Under a lifting deck, the front rollers of the scissor need something to run in that also keeps the deck from tipping up. There is one on each side, 1,600 a year.

Datum: the roller's axis height and the middle of its run; distances across are from the robot's centre plane. The roller is 19 mm in diameter and 11 mm wide, spans 69 to 80, and has a stud head that reaches in to 68.4. It travels 82 mm each way. The arm behind it begins at 80.6, and a camera frame ends at 59.

The deck's underside is 24 mm up. On the centre line at 74 it has M6 clearance holes 16 mm behind and 88 mm ahead, and dowel seats of 4 mm at ±52. A cross tie folds up to 15.7 mm below the axis.

The roller presses up to 1 kN at the top of the lift. The finished deck must slide on from one end.

The hardened roller touches on a line 10 mm long: 0.418 × √(1,000 × 210,000/(10 × 9.5)) = 620 MPa. That asks for steel, so I saw the track from bright C45 bar, 202 × 38 × 16 mm. Its outer face lies at 79, clear of the arm.

An open-ended slot, 19.2 mm wide and 12 mm deep, takes the roller with 0.2 mm of play. The deck slides on from the end, and roller and stud head clear the slot's back. Both flanks are milled from one zero, because the play depends on them. The track runs 9 mm past the roller at each end.

Above the slot 14.5 mm remain for M6 threads 8.5 mm deep; below it a 4.3 mm lip holds the deck down and ends 1.7 mm above the tie. The threads are at ±16 and ±88, twice as many as used, so one piece fits both sides. Dowel seats at ±52 locate it.

The model, in CadQuery:

```python
"""Deck track. About the middle of its slot: x along it, y up, z outward from its back. It has holes for either side, and open ends, so that the finished deck slides onto the followers."""

from math import radians, tan
import cadquery as cq

RIGHT = 1
LEFT = -1
SIDES = (RIGHT, LEFT)
PITCH = {3: 0.5, 4: 0.7, 5: 0.8, 6: 1, 8: 1.25}
DRILL_POINT = 140
LEAD_IN = 0.5
HIGH_Z = 254
FOLLOWER = (19, 11, 8, 20)  # KR19: roller, width, stud, stud length
TRACK_PLAY = 0.2
DECK_TOP = 288
DECK_T = 10
DECK_UNDER = DECK_TOP - DECK_T
TRACK_X, TRACK_Y, TRACK_BOTTOM, TRACK_SLOT_DEPTH = (63, 79), (4, 206), 240, 12
TRACK_SCREW_X, TRACK_SCREWS = 74, (89, 193)
DECK_DOWEL = (4, 12)
TRACK_DOWELS = 52


def middle(pair):
    return (pair[0] + pair[1]) / 2


def span(pair):
    return pair[1] - pair[0]


def turned(*profile):
    """A solid of revolution about y through the points (diameter, y)."""
    return cq.Workplane("XY").polyline([(d / 2, y) for d, y in profile]).close().revolve(360, (0, 0), (0, 1))


def point_of(d):
    return d / 2 / tan(radians(DRILL_POINT / 2))


def tapped(m, depth):
    """A blind tapped hole down from the origin; it is drilled three pitches deeper."""
    core, drilled = m - PITCH[m], depth + 3 * PITCH[m]
    return turned((0, 0), (m, 0), (m, -depth), (core, -depth), (core, -drilled), (0, -drilled - point_of(core)))


def jig_seat(d, depth):
    """A blind seat that is reamed on the drill press, down to its twist drill's point."""
    pilot = d - 0.2 if d < 13 else d - 0.5
    return turned((0, 0), (d + 2 * LEAD_IN, 0), (d, -LEAD_IN), (d, -depth), (pilot, -depth), (0, -depth - 0.3 * pilot))


top, thick = DECK_UNDER - HIGH_Z, span(TRACK_X)
height = DECK_UNDER - TRACK_BOTTOM
track = (
    cq.Workplane("XY")
    .center(0, top - height / 2)
    .box(span(TRACK_Y), height, thick, centered=(True, True, False))
)
slot = (
    cq.Workplane("XY", origin=(0, -TRACK_PLAY / 2, thick))
    .rect(span(TRACK_Y), FOLLOWER[0] + TRACK_PLAY)
    .extrude(-TRACK_SLOT_DEPTH)
)
track = track.cut(slot)

screw_hole = tapped(6, 8.5)
dowel_seat = jig_seat(DECK_DOWEL[0], DECK_DOWEL[1] / 2)
for way in SIDES:
    for y in TRACK_SCREWS:
        track = track.cut(screw_hole.translate((way * (y - middle(TRACK_Y)), top, TRACK_SCREW_X - TRACK_X[0])))
    track = track.cut(dowel_seat.translate((way * TRACK_DOWELS, top, TRACK_SCREW_X - TRACK_X[0])))

result = track
```
